Design the lever that turns a foot's push into a 12 mm pull on a latch bar; two work side by side on each boat motor, so 6,000 are needed a year, for wet decks. From its pivot, a shouldered M5 screw turning in the base's wall, the bar's shouldered M5 pin lies 6 mm ahead and 34 above, a 6.35 mm rod that ties both levers together lies 2 behind and 10 above, and the middle of the foot tread's top lies 67 behind and 40 above, rising 17 degrees toward the front, with its M4 cross screw 61.6 behind and 29.1 above the pivot. The tread is 46 mm long and 3 mm thick, with a skirt round it that ends 7 mm below its top. The lever swings 20 degrees, the base's floor is 12 mm below the pivot and ends 20 mm behind it, a spring pulls the pin forward with 20 to 35 N, and a 400 N stamp must not reach the latch bar.

Everything the lever touches lies in one plane, so it is a flat plate: 3.04 mm 316 sheet, laser-cut and tumbled, with no tool to pay for. Over 20 degrees the pin moves 34 sin 20 + 6 (1 - cos 20) = 12 mm, as asked.

The lower edge carries two stops. A toe ahead of the pivot rests on the floor when the pedal is up. A heel, 13 to 22 mm behind the pivot, lands flat on the floor after 20 degrees, its last 2 mm past the floor's end. With the tread then 77 mm behind the pivot, a 400 N stamp puts about 400 x 77 / 20 = 1.5 kN on the heel, and the floor takes it instead of the bar.

Pivot and pin holes are tapped M5, with 3.8 turns in the sheet. Under the tread the top edge is cut straight at 17 degrees, 3 mm below the tread's top, so the tread sits directly on it; ahead of that it steps down 4.6 mm to pass under the skirt.

CAD program (OpenSCAD, mm):

```openscad
// Pedal arm in side view: x forward, y up, z through the sheet. The pivot, from which the brief measures, lies at (-334, 16).

$fn = 96;
eps = 0.01;

FLOOR = 4;
BAR_T = 3.04;
PEDAL_PIVOT = [-334, 16];
PEDAL_PIN = [-328, 50];
PEDAL_ROD = [-336, 26];
PEDAL_ROD_D = 6.35;
PEDAL_SWING = 20;
TREAD_AT = [-401, 56];
TREAD_SLOPE = 17;

function polar(r, angle, about = [0, 0]) = about + r * [cos(angle), sin(angle)];

function xy(c) = [c[0], c[1]];
function unit(v) = v / norm(v);

// The arc that rounds corner k of corners (x, y, radius), as a list of points.
function corner_arc(corners, k) =
    let (
        n = len(corners),
        p = xy(corners[k]),
        r = corners[k][2],
        u = unit(p - xy(corners[(k + n - 1) % n])),
        v = unit(xy(corners[(k + 1) % n]) - p),
        turn = atan2(cross(u, v), u * v),
        way = sign(turn),
        reach = r * tan(abs(turn) / 2),
        centre = p - reach * u + way * r * [-u[1], u[0]],
        start = atan2(-way * u[0], way * u[1]),
        steps = max(1, ceil($fn * abs(turn) / 360))
    )
    [for (i = [0:steps]) polar(r, start + turn * i / steps, centre)];

// A closed outline through corners (x, y, radius), given anticlockwise.
module outline(corners) {
    polygon([for (k = [0:len(corners) - 1]) each corner_arc(corners, k)]);
}

// A point of the side view, u along the tread and v square to it.
function on_tread(u, v) = polar(v, TREAD_SLOPE + 90, polar(u, TREAD_SLOPE, TREAD_AT));

// The point of the pedal's arm that comes down on the channel's floor, so far behind the pivot.
function on_heel(back) =
    let (drop = PEDAL_PIVOT[1] - FLOOR)
    polar(norm([back, drop]), 180 + atan2(drop, back) - PEDAL_SWING, PEDAL_PIVOT);

TREAD_BOLT = [2, -12];

// heel and toe: the floor takes the foot's force, not the latch bars
PEDAL_STOPS = [
    concat(on_heel(22), [2]),
    concat(on_heel(13), [2]),
    [-342, 8, 3],
    [-329, 6.5, 3],
    [-325, FLOOR, 2],
    [-317, FLOOR, 2]
];
PEDAL_OUTLINE = concat(PEDAL_STOPS, [
    [-320, 58, 7],
    [-368, 55, 10],
    concat(on_tread(26, -7.6), [4]),
    concat(on_tread(17, -7.6), [3.2]),
    concat(on_tread(17, -3), [1]),
    concat(on_tread(-12, -3), [1]),
    concat(on_tread(-12, -19), [3]),
    concat(on_tread(3, -28), [10])
]);
PEDAL_HOLES = [
    [PEDAL_PIVOT, 5],
    [PEDAL_PIN, 5],
    [PEDAL_ROD, PEDAL_ROD_D + 0.1],
    [on_tread(TREAD_BOLT[0], TREAD_BOLT[1]), 4.3]
];

difference() {
    linear_extrude(height = BAR_T)
        outline(PEDAL_OUTLINE);
    for (hole = PEDAL_HOLES)
        translate([hole[0][0], hole[0][1], -eps])
            cylinder(d = hole[1], h = BAR_T + 2 * eps);
}
```
